A soccer robot's chest plate is 2 mm laminate, and its bare top edge sits right under the neck, where hands go in and out. Design a guard strip for the front of that edge; two a year.

Heights are from the hip axes, x from the robot's middle. The edge is at 475 mm. Above it, flush with the plate's front, is the neck's foot, from x = -49 to 81 and up to 485 mm; the joint between the two should be bridged. Behind the plate, fixed M3 nuts sit at x = -19 and 51, at height 467.5. The same two screws hold the plate's top, so the guard should spread their pressure on the laminate.

It carries no other load. It should be pale, so that the edge is easy to see, and kind to fingers.

The strip needs a flat outline, some toughness and a pale colour that can't chip off. White acetal sheet has all three, so I laser-cut it from 3 mm stock and leave it uncoated.

It is 126 mm long, nearly the width of the neck's foot. The outline is a zigzag of nine teeth, 14 mm apart. Their tips rise to 478.7 mm, so they reach 3.7 mm over the joint and lie in front of both pieces, while the valleys stay at 472.5 mm, on the chest plate.

Both 3.4 mm holes stand at valleys, where the band is 9.7 mm high and its middle lies within 0.2 mm of the nuts' height. That leaves 3.3 mm of acetal above each hole, 2.6 mm to the slanting edges below it, and a full seat for a button head. The strip then passes each screw's pressure to the laminate over a patch about 9 mm across, instead of the head's 5.7 mm. At one end a small tab, 5 mm wide, points down.

A plain zigzag isn't kind to fingers: its nine tips are sharp right angles, just where hands pass, and its cut edges are square. So every outward corner of the outline has a 2 mm radius, which takes 0.8 mm off each tip's height. The front edges are broken by 0.5 mm, with a hand scraper after the laser. The back edges lie against the plate and the neck's foot, and stay square.

CAD program (FreeCAD, mm):

```python
"""Edge comb. The pale zigzag guard on the chest plate's top edge.
Drawn lying flat: y is the height above the hip axes, and the face at z = 0 goes against the plate."""

import FreeCAD as App
import Part
from FreeCAD import Vector

CLEARANCE = {2: 2.4, 2.5: 2.9, 3: 3.4, 4: 4.5, 5: 5.5}
COMB_X, COMB_TEETH, COMB_PITCH, COMB_Z, COMB_T = 16, 9, 14, 467.5, 3
COMB_ROUND, COMB_BREAK = 2, 0.5  # for fingers: on the outward corners, and on the front edges
SIDES = {-1: "right", 1: "left"}

COMB_SCREW_X = [COMB_X + side * (COMB_TEETH / 2 - 2) * COMB_PITCH for side in SIDES]

xs = [COMB_X + (k - COMB_TEETH) * COMB_PITCH / 2 for k in range(2 * COMB_TEETH + 1)]
points = [Vector(x, COMB_Z - 5 + 4 * (k % 2), 0) for k, x in enumerate(xs)]
points += [Vector(x, COMB_Z + 5 + 7 * (k % 2), 0) for k, x in enumerate(reversed(xs))]
part = Part.Face(Part.makePolygon(points + points[:1])).extrude(Vector(0, 0, COMB_T))
part = part.fuse(Part.makeBox(5, 11, COMB_T, Vector(xs[-1] - 5, COMB_Z - 11, 0))).removeSplitter()

# Only the inward corners lie within these limits; they stay sharp.
uprights = [edge for edge in part.Edges if edge.BoundBox.ZLength > COMB_T / 2]
part = part.makeFillet(COMB_ROUND, [
    edge for edge in uprights
    if not (xs[0] + 1 < edge.CenterOfMass.x < xs[-1] - 1 and COMB_Z - 4 < edge.CenterOfMass.y < COMB_Z + 6)])
part = part.makeChamfer(COMB_BREAK, [edge for edge in part.Edges if edge.CenterOfMass.z > COMB_T - 0.01])

for x in COMB_SCREW_X:
    part = part.cut(Part.makeCylinder(CLEARANCE[3] / 2, COMB_T, Vector(x, COMB_Z, 0)))

result = part
Part.show(result)
```
